Two driven wheels move a toy robot of about 145 g. Under the front of each shoe a free roller holds it up. Please design the roller.

- It runs on a fixed steel pin, 2.2 mm across and 3.5 mm long between the gearbox's flat face and a 3.6 mm head.
- The pin's axis is level and 4.0 mm above the floor.
- The shoe leaves a round opening at least 8.8 mm across about that axis.
- At worst the two rollers carry the whole weight, 0.7 N each.
- Top speed is 0.38 m/s. When the robot turns on the spot the rollers are dragged sideways, and should resist as little as they can.
- Surfaces are tables and thin mats, with dust and crumbs; nobody will oil it.
- 200,000 a year.

Sideways drag matters more here than load. A rubber tread would grip and hinder every turn, so the roller is bare acetal, which also runs dry on steel.

The axis height fixes the diameter at 8 mm. That leaves 0.4 mm to the shoe's opening. At 0.38 m/s it turns 0.38/(π × 0.008) = 15 times a second, a gentle duty for a plain bore at 0.7 N.

The tread is 3 mm wide with 1 mm radii on both edges. Only the middle millimetre is flat, so the edges slide over a mat's weave without digging in.

The bore is 2.4 mm, 0.2 mm larger than the pin, which leaves room for dust. A low hub, about 4 mm across, makes the bore 3.3 mm long. It leaves 0.2 mm of end play and keeps the tread's side from rubbing on the gearbox. The mould parts round the middle of the tread, where both radii release.

CAD program (build123d, mm):

```python
"""Toe roller. Its origin is on the outer face; a short hub keeps it off the gearbox."""

from build123d import *

RUNNING = 0.2  # play of the roller on its steel pin, across and endways
ROLLER_D, ROLLER_W, ROLLER_L = 8, 3, 3.3
ROLLER_PIN = [(1.7, 4.6), (2.2, ROLLER_L + RUNNING), (3.6, 0.8)]  # (diameter, length) of its knurled shank, journal and head

r, bore = ROLLER_D / 2, (ROLLER_PIN[1][0] + RUNNING) / 2
with BuildPart() as roller:
    with BuildSketch(Plane.XZ):
        Polygon((bore, 0), (r, 0), (r, ROLLER_W), (2, ROLLER_W), (1.9, ROLLER_L), (bore, ROLLER_L), align=None)
    revolve(axis=Axis.Z)
    fillet([edge for edge in roller.edges().filter_by(GeomType.CIRCLE) if edge.radius > r - 0.1], 1)

result = roller.part
```
